- Roof ornament of a cube toy: a low peak that falls toward the front and ends in a hooded nose beyond the screen.
- Stands on four studs, 4.88 mm across and 1.75 high, in a square of 8 mm. Their pitch scatters by up to 0.13 mm.
- Datum: midway between the two rear studs, on the roof. The screen's face is 19.4 mm in front of it. The roof's front edge is rounded 5 mm.
- Carries two round bricks on standard studs, directly above the rear pair.
- Other bricks may begin 8.1 mm to either side and 4.1 mm behind.
- Pressed on and pulled off by hand, at 1.5 to 3 N a stud. Indoor use, 50,000 a year.

Four sockets at once are the difficulty: at a close fit, 0.13 mm of pitch scatter would jam them. I open them to 5.04 mm, 0.16 mm over the stud, and let two beads in each do the gripping at 4.83 mm. Each socket is a tube 6.8 mm outside, slit toward its neighbour so that it springs, with the beads 75° to each side of the slit, on the walls that give. Only the rearmost bead in each rear socket does not spring so: there the tube runs into the stiffer rear wall, and the bead across from it must give for both. The grip is the uncertain point. It may fall to about 3 N in all, so it must be measured on the first mouldings.

The body is 15.8 mm wide, which leaves 0.2 mm to a brick on each side, and 6.2 mm high at the rear, where two standard studs carry the round bricks. The top falls in a long curve, then rises into a nose that reaches 4.3 mm past the screen, with a scoop beneath it.

It is moulded in ABS and hollow, with 1.2 mm side walls, because a solid block would sink. The parting line steps up under the nose, so no slide is needed.

The model, in CadQuery:

```python
"""Wedge. Origin on the roof, in the middle of the rear face, 3.9 mm behind the datum; the front lies toward -Y."""

import cadquery as cq
from math import cos, radians, sin

DRAFT = 0.5
PITCH, STUD_D, STUD_H = 8, 4.88, 1.75
SOCKET_H = 1.9
TUBE_D, TUBE_BORE, TUBE_SLIT = 6.8, 5.04, 2.4  # the wedge stands on four studs at once, so its sockets have room for the scatter of their pitch
TUBE_BEAD_ARC, TUBE_BEAD_AT = 30, 75  # its beads lie this many degrees to each side of the slit
GRIP_D, BEAD_Z, BEAD_RAMP = 4.83, (0.3, 0.7), 0.25  # beads at a socket's mouth
BRICK = 7.8
EDGE = 0.15
WEDGE_W, WEDGE_L, WEDGE_H, SHOULDER = 15.8, 23.8, 6.2, 2.1
HUMP, HUMP_R = [(0, 3.1, 4.4), (-PITCH, 3.1, 4.4), (-WEDGE_L, SHOULDER, 0.5)], 45
NOSE_L, NOSE_W, NOSE_LIP, NOSE_BLEND, WING_ROOT = 27.6, 8, 0.9, 0.35, -13
SCOOP_W, SCOOP_H = 12.2, 3.7
WEDGE_WALL, WEDGE_ROOM = 1.2, [(-1.2, 3.6, 4.8), (-8, 3.6, 4.8), (-14, 2.6, 4.4), (-19, 3.4, 3.1), (-22.5, 4.4, 3.2)]  # (y, half width, height) of the ceiling
WEDGE_STUDS = [(side * PITCH / 2, -BRICK / 2) for side in (-1, 1)]
WEDGE_SOCKETS = [(x, y - row * PITCH) for x, y in WEDGE_STUDS for row in (0, 1)]


def discs(d, z, places):
    return cq.Workplane("XY", origin=(0, 0, z)).pushPoints(places).circle(d / 2)


def trapezium(y, half, wall, half_top, top):
    """A section across the wedge: upright walls, sloping sides and a flat top."""
    outline = [(-half, 0), (half, 0), (half, wall), (half_top, top), (-half_top, top), (-half, wall)]
    return cq.Wire.makePolygon([cq.Vector(x, y, z) for x, z in outline], close=True)


def loft(sections):
    return cq.Workplane(obj=cq.Solid.makeLoft(sections, True))


def ahead(y, angle):
    """The space in front of a plane across the wedge that leans forward with height."""
    leaning = cq.Plane((0, y, 0), (1, 0, 0), (0, -cos(radians(angle)), -sin(radians(angle))))
    return cq.Workplane(leaning).rect(100, 100).extrude(100)


def bead(x, y, turn):
    """A stud is gripped only by these beads at the mouth of its socket. They stand 0.1 proud and strip off the mould's core."""
    low, high = BEAD_Z
    root = TUBE_BORE / 2 + 0.03
    return (
        cq.Workplane("XZ")
        .polyline([(root, low - BEAD_RAMP), (root, high + BEAD_RAMP), (GRIP_D / 2, high), (GRIP_D / 2, low)])
        .close()
        .revolve(TUBE_BEAD_ARC, (0, 0, 0), (0, 1, 0))
        .rotate((0, 0, 0), (0, 0, 1), turn - TUBE_BEAD_ARC / 2)
        .translate((x, y, 0))
    )


def wedge_hollow():
    """The hollow under the wedge, with four tubes that grip the roof's studs and the cores of its own studs."""
    room = loft([trapezium(y, WEDGE_W / 2 - WEDGE_WALL, SOCKET_H + 0.1, top, ceiling) for y, top, ceiling in WEDGE_ROOM])
    room = room.intersect(ahead(WEDGE_ROOM[0][0], 4 * DRAFT))
    tubes = discs(TUBE_D, 0, WEDGE_SOCKETS).extrude(WEDGE_H, taper=-2 * DRAFT)
    # the rear tubes run into the corners
    corners = (
        cq.Workplane("XY")
        .pushPoints([(1.5 * x, y / 2) for x, y in WEDGE_STUDS])
        .box(PITCH / 2, BRICK / 2, WEDGE_H, centered=(True, True, False))
    )
    tubes = tubes.union(corners).cut(discs(GRIP_D - 0.2, 0, WEDGE_SOCKETS).extrude(WEDGE_H, taper=2 * DRAFT))
    # each is slit toward its neighbour, so that it springs
    slits = (
        cq.Workplane("XY")
        .pushPoints([(0, y) for x, y in WEDGE_SOCKETS if x > 0])
        .rect(PITCH, TUBE_SLIT)
        .extrude(WEDGE_H, taper=2 * DRAFT)
    )
    room = room.cut(tubes.cut(slits))
    room = room.union(discs(TUBE_BORE, 0, WEDGE_SOCKETS).extrude(SOCKET_H))
    for x, y in WEDGE_SOCKETS:
        slit = 180 if x > 0 else 0
        for turn in (slit - TUBE_BEAD_AT, slit + TUBE_BEAD_AT):
            room = room.cut(bead(x, y, turn))
    room = room.union(discs(TUBE_BORE + 2 * EDGE, 0, WEDGE_SOCKETS).extrude(EDGE, taper=45))
    return room.union(discs(STUD_D - 2, SOCKET_H, WEDGE_STUDS).extrude(WEDGE_H - SOCKET_H + 0.4, taper=2 * DRAFT))


def wedge_chin():
    """The air under the wedge's nose, with the scoop between its cheeks."""
    lip = WEDGE_H - NOSE_LIP
    air = (
        cq.Workplane("YZ")
        .moveTo(-WEDGE_L, SHOULDER)
        .lineTo(-WEDGE_L, 0)
        .lineTo(-2 * WEDGE_L, 0)
        .lineTo(-2 * WEDGE_L, lip)
        .lineTo(-NOSE_L, lip)
        .radiusArc((-WEDGE_L, SHOULDER), 12)
        .close()
        .extrude(2 * WEDGE_W, both=True)
    )
    scoop = loft([
        trapezium(-WEDGE_L, SCOOP_W / 2, SHOULDER, NOSE_W / 2 + 0.2, SCOOP_H),
        trapezium(0.2 - NOSE_L, SCOOP_W / 2, SHOULDER, NOSE_W / 2 - 1, lip - 0.3),
    ])
    return air.union(scoop).intersect(ahead(-WEDGE_L, 2 * DRAFT))


half = WEDGE_W / 2

# the hump falls toward the front
above_hump = (
    cq.Workplane("YZ")
    .center(-PITCH - WEDGE_L / 2, WEDGE_H)
    .rect(WEDGE_L, 2 * WEDGE_H)
    .extrude(WEDGE_W, both=True)
    .cut(cq.Workplane("YZ").center(-PITCH, WEDGE_H - HUMP_R).circle(HUMP_R).extrude(WEDGE_W, both=True))
)
part = loft([trapezium(y, half, wall, top, WEDGE_H) for y, wall, top in HUMP]).cut(above_hump)

# the wing rises out of it toward the nose
above_wing = (
    cq.Workplane("YZ")
    .moveTo(WING_ROOT, SHOULDER + 0.3)
    .lineTo(WING_ROOT, 2 * WEDGE_H)
    .lineTo(-NOSE_L, 2 * WEDGE_H)
    .lineTo(-NOSE_L, WEDGE_H)
    .radiusArc((WING_ROOT, SHOULDER + 0.3), -100)
    .close()
    .extrude(WEDGE_W, both=True)
)
wing = (
    cq.Workplane("XZ")
    .add(trapezium(WING_ROOT, half, SHOULDER, NOSE_W / 2, WEDGE_H))
    .toPending()
    .extrude(NOSE_L + WING_ROOT)
    .cut(above_wing)
)
part = part.union(wing).intersect(ahead(0, 2 * DRAFT)).cut(wedge_chin())

# blends on the edges that meet at the top of the nose
part = (
    part.edges()
    .filter(lambda edge: any(v.Y < 0.01 - NOSE_L and v.Z > WEDGE_H - 0.01 for v in edge.Vertices()))
    .fillet(NOSE_BLEND)
)

studs = discs(STUD_D, WEDGE_H, WEDGE_STUDS).extrude(STUD_H).faces(">Z").edges().fillet(EDGE)
part = (
    part.union(discs(BRICK - 0.1, SHOULDER, WEDGE_STUDS).extrude(WEDGE_H - SHOULDER, taper=2 * DRAFT))
    .union(studs)
    .cut(wedge_hollow())
)

result = part
```
